- A tipping body lies with its pivots in open saddles. Each saddle has two upright cheeks; a disc near each end of the pivot's sleeve keeps the body from sliding lengthwise.
- Datum: pivot axis and middle of the saddle. The cheeks' inner faces are at ±80. The roller lies in an open seat in each cheek, 38.2 in radius round the axis.
- The S355 sleeve is 82 outside diameter and ends at ±70. A turning roller, 76 diameter, begins at ±70.5.
- Play to the cheek: 3 at the front saddles, 10 at the others, set with the body in place.
- The body may come down 10 mm off lengthwise and must find its own way in.
- Braking: 80 kN along the axis onto one cheek.
- A shaft passes below, with its top 90 from the axis.
- Twelve a trailer, 3,600 a year; grit and grease.

Coming down 10 mm off with only 3 of play, a square disc would land on top of the cheek. I give this one a cone: from 140 diameter down to 100 over the last 12 mm of its 20 thickness. The rim then has 15 of room when it enters, and the cone pushes the body straight.

The flat face inside the cone takes the braking. I count only its lower half, which meets the cheek round the open seat. That is about 1,270 mm², so 80 kN gives 63 MPa.

The 82.3 bore slides on the sleeve until the play is right, and then the disc is welded. It also clears the roller where the front discs reach past the sleeve's end. At 70 radius the rim stays 20 off the shaft below.

The blank is laser-cut from 20 mm S355 plate, so only the cone needs turning.

CAD program (CadQuery, mm):

```python
"""Sleeve disc. z runs along the pivot axis toward the cheek, from the disc's back face.

That face lies 57 from the saddle's middle at the front saddles, and 50 at the others.
"""

import cadquery as cq

HEAVY = 20
SEAT = 0.3
SLEEVE_D = 82
DISC_D, DISC_FACE_D, DISC_LEAD = 140, 100, 12  # a cone leads each disc in between the cheeks

bore = (SLEEVE_D + SEAT) / 2

result = (
    cq.Workplane("XZ")
    .polyline(
        [
            (bore, 0),
            (DISC_D / 2, 0),
            (DISC_D / 2, HEAVY - DISC_LEAD),
            (DISC_FACE_D / 2, HEAVY),
            (bore, HEAVY),
        ]
    )
    .close()
    .revolve(360, (0, 0, 0), (0, 1, 0))
)
```
